- Two of a tractor differential's four planet gears turn on this pin, which also drives them round.
- Datum: the differential's centre, with the pin lying across it.
- The planets have bores of 22.06 mm and sit from 31 to 56 mm out on each side.
- The housing holds the pin in reamed 22 mm holes, from 59 to 75 mm out. A block at the centre has a 22 mm bore too.
- A ring gear of 150 mm bore closes round the housing, over the holes.
- Two shorter pins end against this one's sides, at the centre.
- At peak the differential carries 7.2 kNm. Each planet pushes about 41 kN across the pin, and the housing about 27 kN at each end.
- The planets turn only in bends, in splash oil.
- Yearly need: 150.

Two demands meet here: a hard surface for the planets to turn on, and a core that bends without cracking. Case-hardened 16MnCr5 gives both.

Taking the forces as points, 27 kN acts at 67 mm and the planet at 43.5 mm. The moment is about 630 Nm, and a 22 mm pin then sees roughly 600 MPa. The real load is spread over the planet's width, so this is on the high side, but it rules out plain mild steel.

The pin is turned between chuck and centre, hardened, then ground to 21.96 mm. That leaves 0.04 mm in the housing and 0.10 mm in the planets for oil.

It is 148 mm long, 1 mm short of the ring gear's bore at each end. The ring gear keeps it in, so it needs no groove or cross hole to weaken it. Chamfers of 1 mm lead it through the bores.

The model, in CadQuery:

```python
"""Cross pin."""

import cadquery as cq

DIFF_D = 150
DIFF_PIN = 22

result = (
    cq.Workplane("XY")
    .circle(DIFF_PIN / 2 - 0.02)
    .extrude(DIFF_D / 2 - 1, both=True)
    .faces("|Z")
    .edges()
    .chamfer(1)
)
```
